The front and rear walls of a drone's cargo box are alike, and 50 are needed a year. Measure from the centre of the 220 mm cube. Each side wall is 3 mm thick and has 44 mm fingers centred 44 mm above and below centre. The 3 mm floor has fingers of the same width, 44 mm left and right.

The box hangs from a 6 mm inner rim whose underside is 98 mm up. A 160 mm wide tongue of the rim reaches 108.2 mm out, 1.2 mm past this wall's inner face. The lid rests at 107 mm height. A hard landing pulls down on each wall with about 75 N. Rain is possible.

The wall is light, flat and glued on three edges, so 3 mm plywood, laser-cut and painted, suits it. Notches 44.2 mm wide take the neighbours' fingers with 0.2 mm for glue. They lie two to each upright edge and two along the bottom. The panel is 220 mm wide and stops at 107 mm, so that the lid covers its top edge.

The rim carries the box, and I do not want to trust that load to a butt joint. A groove 6.2 mm wide and 1.3 mm deep in the inner face takes the tongue, and leaves 1.7 mm of wood behind it. The wall then hangs on the rim: 75 N over 160 x 1.2 mm is 0.4 MPa, before the glue helps. The groove has round ends beyond the 160.2 mm straight part, as a cutter leaves them. It stops short of the corners, so the finger joints stay whole.

CAD program (FreeCAD, mm):

```python
"""Box end, lying on its outer face. Y points up the wall and Z into the box; the origin is on the outer face, 110 mm straight out from the cube's centre."""

import math
import FreeCAD as App
import Part
from FreeCAD import Vector

BOX, PLY_T, FINGER, FINGER_PLAY = 220, 3, 44, 0.2
RIM_T = 6
RIM_TONGUE = 160
GROOVE_DEPTH = 1.3
SEAL_GAP = 3
END_FINGERS = (-FINGER, FINGER)
CATCH_GRIP = PLY_T + SEAL_GAP + RIM_T
RIM_Z = BOX / 2 - CATCH_GRIP


def polar(radius, angle, across=0):
    """The point at that radius and bearing, shifted to its left by across."""
    c, s = math.cos(math.radians(angle)), math.sin(math.radians(angle))
    return radius * c - across * s, radius * s + across * c


def finger_places(sides, fingers=END_FINGERS):
    """The fingers, or their notches, on each of those edges of a panel."""
    return [
        App.Placement(Vector(*polar((BOX - PLY_T) / 2, side, s), 0), App.Rotation(Vector(0, 0, 1), side))
        for side in sides
        for s in fingers
    ]


def slot(length, width, y, z):
    """The face of a slot along X, with that length between its end centres."""
    x, r = length / 2, width / 2
    return Part.Face(Part.Wire([
        Part.makeLine(Vector(-x, y - r, z), Vector(x, y - r, z)),
        Part.Arc(Vector(x, y - r, z), Vector(x + r, y, z), Vector(x, y + r, z)).toShape(),
        Part.makeLine(Vector(x, y + r, z), Vector(-x, y + r, z)),
        Part.Arc(Vector(-x, y + r, z), Vector(-x - r, y, z), Vector(-x, y - r, z)).toShape(),
    ]))


wall = Part.makeBox(BOX, BOX - PLY_T, PLY_T, Vector(-BOX / 2, -BOX / 2, 0))

notch_width = FINGER + FINGER_PLAY
notch = Part.makeBox(PLY_T, notch_width, PLY_T, Vector(-PLY_T / 2, -notch_width / 2, 0))
notches = [notch.transformed(place.toMatrix()) for place in finger_places((0, 180, 270))]

groove = slot(RIM_TONGUE + FINGER_PLAY, RIM_T + FINGER_PLAY, RIM_Z + RIM_T / 2, PLY_T)
groove = groove.extrude(Vector(0, 0, -GROOVE_DEPTH))

result = wall.cut(notches + [groove]).removeSplitter()
Part.show(result)
```
